Each bowed pole of a sports net ends in a round steel ferrule, 17 mm across, which the user pushes 60 mm deep into a leg of the base. The leg is a square steel tube, 25 mm outside and 22.6 mm inside, and this piece fits the round ferrule to it. The tube's open end points upward, about 32 degrees off upright and with a flat side lowest, and from it there is at least 90 mm of straight length. The pole bends the joint with about 42 N m, roughly toward a flat side on some legs and almost toward a corner on others. It must go in and out by hand for years, in rain and sun, and 20,000 are needed a year.

A moment of 42 N m over 60 mm becomes two side forces of about 700 N. I let the steel tube carry them and use the socket only as a packing between round and square, moulded in glass-filled nylon.

The shank is 22.4 mm across at the top, so it touches the tube's flats almost at once. Four ribs reach into the corners, since some poles push that way; epoxy fills what gaps remain. A 2 mm flange, 24 mm square, stops the piece on the tube's end.

The bore is 17.4 mm at its floor and widens to 18.5 mm so that the long core pin draws out. The ferrule can lean by about 0.9 degrees, but the bow always presses it to the same side. The outside tapers equally, which keeps the wall at about 2 mm. A chamfered mouth guides the ferrule in.

Rain runs in round the ferrule. On a closed floor it would stand where the gap is only 0.2 mm all round, and rust would soon make the steel stick. The leg leans, so a hole in the floor's middle would leave a puddle at its lower edge. The floor is therefore only a bar, 5 mm wide, that runs across the bore toward two opposite corners of the tube. The bar still stops the ferrule, and the lower edge is open whichever way round the piece is glued in.

The ferrule's end covers the two openings up to that 0.2 mm gap, which the bow can close on the lower side. So a groove 1 mm deep runs down the bore at each flat of the tube and leads the water past the ferrule. Behind the grooves the wall is only about 1 mm, but the ferrule bears on their lips, and the tube backs those.

The epoxy goes on the shank's sides and not on its end, so that it stays clear of the openings. I ask the leg's designer for a 5 mm hole at the leg's lowest point, clear of the rubber pad that it stands on, to let the water out.

The part in build123d (millimetres):

```python
"""Pole socket. Lies inside the leg's square tube, whose walls back it where the ferrule bears, with its flange on the tube's end, z = 0."""

import math
from build123d import *

TUBE = 25
TUBE_WALL = 1.2
TUBE_R = 2
SOCKET_DEEP = 60
SOCKET_BORE = 17.4  # at its floor
SOCKET_FLANGE = 2
SOCKET_RIB = 2.4
SOCKET_PLAY = 0.2
SOCKET_FLOOR = 2.5
SOCKET_BAR = 5  # width of what is left of the floor
SOCKET_GROOVE = 1  # depth of the drain grooves
DRAFT = 1
LOW = Align.CENTER, Align.CENTER, Align.MIN
HIGH = Align.CENTER, Align.CENTER, Align.MAX


def slope(degrees):
    return math.tan(math.radians(degrees))


bore, shank, grip = SOCKET_BORE / 2, SOCKET_DEEP + SOCKET_FLOOR, TUBE - 2 * TUBE_WALL - SOCKET_PLAY
draft = shank * slope(DRAFT / 2)
with BuildPart() as socket:
    with BuildSketch():
        RectangleRounded(TUBE - 1, TUBE - 1, TUBE_R)
    extrude(amount=SOCKET_FLANGE)
    Cone(grip / 2 - draft, grip / 2, shank, align=HIGH)
    for z, less in ((0, 0), (-shank, 2 * draft)):  # four ribs reach into the tube's corners, and epoxy fills the gaps
        with BuildSketch(Plane.XY.offset(z)):
            Rectangle(grip * math.sqrt(2) - SOCKET_RIB - less, SOCKET_RIB - less)
    ribs = loft(ruled=True, mode=Mode.PRIVATE)
    with PolarLocations(0, 2, start_angle=45, angular_range=180):
        add(ribs)
    with Locations((0, 0, -SOCKET_DEEP)):
        Cone(bore, bore + draft, SOCKET_DEEP + SOCKET_FLANGE, align=LOW, mode=Mode.SUBTRACT)
    with Locations((0, 0, SOCKET_FLANGE)):
        Cone(bore + draft - 0.2, bore + draft + 0.8, 1, align=HIGH, mode=Mode.SUBTRACT)
    with BuildSketch(Plane.XY.offset(-shank)):  # opens the floor on both sides of a bar that runs toward two corners
        Circle(bore)
        Rectangle(3 * bore, SOCKET_BAR, rotation=45, mode=Mode.SUBTRACT)
    extrude(amount=SOCKET_FLOOR, mode=Mode.SUBTRACT)
    with Locations((0, 0, -shank)):
        with PolarLocations(bore, 4):  # a groove at each flat leads water past the ferrule
            Cone(SOCKET_GROOVE, SOCKET_GROOVE + draft, shank + SOCKET_FLANGE, align=LOW, mode=Mode.SUBTRACT)

result = socket.part
```
